Between a fixed post and the latch rod of a pump sits a joint that lets the rod swing by 90° or more; 1,000 are needed a year. From the post's end face, the post is 8 mm across and has a bore 4 mm wide and 5.7 mm deep, crossed 2.5 mm down by a 1.5 mm pin whose centre line passes 2.35 mm from the axis and which must keep the joint in; the rod is 5 mm thick, lies square to the post with its axis 2.7 mm above that face, and has a flat shoulder 3.1 mm from the post's axis and an M3 stud 4.5 mm long. The rod pulls with up to 22 N, and a hand may push it with 50 N, parallel to the post, 34 mm from the post's axis; ethanol is wiped over it.

A journal that turns in the post's bore needs a groove for the pin, and the groove is the weak place. The push gives 50 x 34 = 1,700 N mm, taken as a couple over 4.4 mm of bore, 390 N at each end. At the groove, 3.2 mm from the lower contact, that makes 1,240 N mm on a 2.8 mm core, or 570 MPa. I turn the piece from 17-4PH and have it aged to H900, which yields at 1,170 MPa, about twice that.

The journal is 3.96 mm across and 5 mm long. Its groove is 2 mm wide, so with the shoulder seated the 1.5 mm pin rubs on neither side, and the floor stays 0.2 mm off it.

The head matches the post's 8 mm and is 7.5 mm high. A flat seat 5.1 mm wide is milled into its side, because the rod's shoulder needs a square face to tighten on. The M3 hole goes 6 mm in and leaves at least 0.7 mm of wall behind.

The model, in build123d:

```python
"""Swivel."""

from build123d import *

PLAY = 0.04  # of running fits, off the shaft
M3 = 3
BREAK = 0.3
SHOE_Z = 1.2
SHOE_W = 22
POST_D = 8
POST_L = 9.5
SWIVEL_L = 7.5
SWIVEL_CHAMFER = 0.8
JOURNAL_D = 4
JOURNAL_L = 5
GROOVE_D = 2.8
GROOVE_W = 2
BOLT_Z = SHOE_Z + SHOE_W / 2
SEAT_D = 6
SEAT_AT = 3.1
STUD_HOLE_L = 6
UP = (Align.CENTER, Align.CENTER, Align.MIN)
DOWN = (Align.CENTER, Align.CENTER, Align.MAX)


def rims(part, z):
    """The circles of a turned piece at height z, smallest first."""
    return part.edges().filter_by(GeomType.CIRCLE).filter_by_position(Axis.Z, z - 0.01, z + 0.01).sort_by(SortBy.RADIUS)


with BuildPart() as p:
    Cylinder(POST_D / 2, SWIVEL_L, align=UP)
    chamfer(rims(p, SWIVEL_L), SWIVEL_CHAMFER)
    Cylinder((JOURNAL_D - PLAY) / 2, JOURNAL_L, align=DOWN)
    chamfer(rims(p, -JOURNAL_L), BREAK)
    with BuildSketch(Plane.XZ):
        with Locations((GROOVE_D / 2, -JOURNAL_L / 2)):
            Rectangle(JOURNAL_D, GROOVE_W, align=(Align.MIN, Align.CENTER))
    revolve(axis=Axis.Z, mode=Mode.SUBTRACT)
    with Locations(Pos(-SEAT_AT, 0, BOLT_Z - POST_L) * Rot(0, -90, 0)):
        Cylinder(SEAT_D / 2, POST_D / 2, align=UP, mode=Mode.SUBTRACT)
        Cylinder(M3 / 2, STUD_HOLE_L, align=DOWN, mode=Mode.SUBTRACT)

result = p.part
```
